- Takes torque from a worm wheel to the customer's sprocket: 20 N m, 40 N m peak, 140 rpm, both ways.
- Datum: middle of the wheel, x toward the sprocket.
- Wheel: bore 22 mm, hub from −13 to 13, 6 x 6 x 20 key. It pushes up to 270 N along x, either way.
- Two ball bearings, bore 20 mm, width 12 mm, inner faces at ±21; the inner rings' shoulders are 27 mm across. A loose ring fills the gap between hub and bearing on the −x side.
- Seal lip for a 17 mm track, x = 35 to 41.
- Closing cap from x = −35 outward.
- Sprocket: bore 15 mm, x = 47 to 97, 5 x 5 x 40 key, held by an M5 end screw.
- Radial load 400 N at x = 72.
- Oil inside, dusty air outside. 4,000 a year.

The diameters step so that everything slides on freely until its own seat. From the blind end the wheel passes the 20 mm journal to its 22 mm seat and stops against a 25 mm collar. The same collar locates the sprocket-side bearing, which comes over the 15 mm end and the 17 mm seal track without scratching it.

I turn it from C45, mill both closed keyways, induction-harden the seal track, and grind the seats and track. Undercuts 2 mm wide and 0.2 mm deep let the grinding wheel run out at the shoulders.

The seal track needs that hardening: plain C45 has about 200 HB, and with dust at the lip it would wear a groove and let the oil out. The track is hardened to 55 HRC from x = 35 to 41, ahead of grinding, with at least 0.3 mm of hard depth left after it.

The keyway in the 15 mm end is the weak section. Taken as a 12 mm bar, it has 118 MPa of shear at 40 N m and 47 MPa of bending from 400 N at 20 mm, about 210 MPa together. C45 yields above 300 MPa. The blind end stops at −34, clear of the cap.

The part in build123d (millimetres):

```python
"""Output shaft. It lies along z, which is the brief's x; z = 0 is the middle of the wheel."""

from functools import cache
from math import dist, radians, tan
from build123d import *

LEAD_IN = 0.5
K6 = 0.01                       # on the diameter of a bearing journal
P9 = 0.02                       # off the width of a shaft's keyway
RELIEF_W, RELIEF_DEPTH = 2, 0.2  # undercut at a ground shoulder
PITCH = {3: 0.5, 4: 0.7, 5: 0.8, 6: 1, 10: 1}
DRILL_POINT = 140
MAIN_BORE = 20
SEAL_BORE = 17
WHEEL_BORE = 22
WHEEL_HUB_W = 26
WHEEL_KEY = 6
WHEEL_KEY_L = 20
WHEEL_KEY_SINK = 3.5
BEARING_X = 21                  # inner face of each output bearing
COLLAR_D, JOURNAL_END = 25, 34
BLIND_END = -JOURNAL_END
STUB_D, STUB_L, STUB_END = 15, 50, 97
STUB_KEY, STUB_KEY_L, STUB_KEY_SINK = 5, 40, 3      # parallel key DIN 6885 A 5 x 5
STUB_KEY_X = STUB_END - STUB_L / 2
END_THREAD, END_THREAD_L = 5, 12.5                  # centre hole DIN 332 D M5
ON_BASE = (Align.CENTER, Align.CENTER, Align.MIN)
HANGING = (Align.CENTER, Align.CENTER, Align.MAX)


def chamfered(points):
    """A contour in which each point that has a third number is broken by that much."""
    out = []
    for k, (a, b, *size) in enumerate(points):
        for other in (points[k - 1], points[(k + 1) % len(points)]) if size else [None]:
            share = size[0] / dist((a, b), other[:2]) if other else 0
            out.append((a + (other[0] - a) * share, b + (other[1] - b) * share) if other else (a, b))
    return out


def outline(points, plane=Plane.XY):
    """A closed sketch in which each point that has a third number is rounded with that radius."""
    with BuildSketch(plane) as sketch:
        corners = [p[:2] for p in points]
        anticlockwise = sum(a[0] * b[1] - b[0] * a[1] for a, b in zip(corners, corners[1:] + corners[:1])) > 0
        Polygon(*(corners if anticlockwise else corners[::-1]), align=None)
        for a, b, *radius in points:
            if radius:
                fillet(sketch.vertices().sort_by_distance((a, b, 0))[0], radius[0])
    return sketch.sketch


def section(points):
    """The half section (radius, z) of a turned shape, with its chamfers."""
    return outline(chamfered(points), Plane.XZ)


def band(d0, d1, z0, z1):
    """The half section of a plain ring or groove."""
    return section([(d0 / 2, z0), (d1 / 2, z0), (d1 / 2, z1), (d0 / 2, z1)])


def tap_depths(thread, reach):
    """Depth of thread and of drilled hole for a screw that reaches so far in."""
    return reach + 1.6 * PITCH[thread], reach + 3.6 * PITCH[thread]


@cache
def tapped_hole(thread, reach):
    """A blind tapped hole below z = 0, as a cutter."""
    tapped, drilled = tap_depths(thread, reach)
    core = (thread - PITCH[thread]) / 2
    with BuildPart() as hole:
        revolve(section([(0, 1), (thread / 2, 1), (thread / 2, -tapped), (core, -tapped), (core, -drilled),
                         (0, -drilled - core / tan(radians(DRILL_POINT / 2)))]), Axis.Z)
    return hole.part


CENTRE_D, END_SINK_D = 4, 7.5
CENTRE_DEPTH = CENTRE_D / 2 / tan(radians(30))
JOURNAL_R, TRACK_R = (MAIN_BORE + K6) / 2, SEAL_BORE / 2
WHEEL_SEAT_R = (WHEEL_BORE + 2 * K6) / 2
OUTPUT_BLIND = [(0, BLIND_END), (JOURNAL_R, BLIND_END, 0.8), (JOURNAL_R, 0.5 - WHEEL_HUB_W / 2), (WHEEL_SEAT_R, 0.5 - WHEEL_HUB_W / 2, LEAD_IN),
                (WHEEL_SEAT_R, WHEEL_HUB_W / 2), (COLLAR_D / 2, WHEEL_HUB_W / 2), (COLLAR_D / 2, BEARING_X - 2)]
OUTPUT_STUB = [(0, STUB_END), (STUB_D / 2, STUB_END, 1), (STUB_D / 2, STUB_END - STUB_L), (TRACK_R - 0.5, STUB_END - STUB_L), (TRACK_R, STUB_END - STUB_L - 1.5),
               (TRACK_R, JOURNAL_END), (JOURNAL_R, JOURNAL_END, LEAD_IN), (JOURNAL_R, BEARING_X), (COLLAR_D / 2, BEARING_X), (COLLAR_D / 2, BEARING_X - 2)]
OUTPUT_RELIEFS = [(2 * WHEEL_SEAT_R, WHEEL_HUB_W / 2 - RELIEF_W), (2 * JOURNAL_R, 0.5 - WHEEL_HUB_W / 2 - RELIEF_W), (2 * JOURNAL_R, BEARING_X), (STUB_D, STUB_END - STUB_L)]
KEYWAYS = [(0, WHEEL_KEY - P9, WHEEL_KEY_L, WHEEL_BORE / 2 - WHEEL_KEY_SINK), (STUB_KEY_X, STUB_KEY - P9, STUB_KEY_L, STUB_D / 2 - STUB_KEY_SINK)]

with BuildPart() as shaft:
    # The seal track is induction-hardened to 55 HRC from z = 35 to 41, at least 0.3 deep after grinding
    revolve(section([*OUTPUT_BLIND[:-1], *OUTPUT_STUB[-2::-1]]), Axis.Z)
    for d, z in OUTPUT_RELIEFS:
        revolve(band(d - 2 * RELIEF_DEPTH, d + 1, z, z + RELIEF_W), Axis.Z, mode=Mode.SUBTRACT)
    for z, width, length, floor in KEYWAYS:
        with BuildSketch(Plane.YZ.offset(floor)):
            with Locations((0, z)):
                SlotOverall(length, width, rotation=90)
        extrude(amount=width, mode=Mode.SUBTRACT)
    with Locations((0, 0, BLIND_END)):
        Cone(CENTRE_D / 2, 0, CENTRE_DEPTH, align=ON_BASE, mode=Mode.SUBTRACT)
    with Locations((0, 0, STUB_END)):
        add(tapped_hole(END_THREAD, END_THREAD_L), mode=Mode.SUBTRACT)
        Cone(0, END_SINK_D / 2, CENTRE_DEPTH * END_SINK_D / CENTRE_D, align=HANGING, mode=Mode.SUBTRACT)

result = shaft.part
```
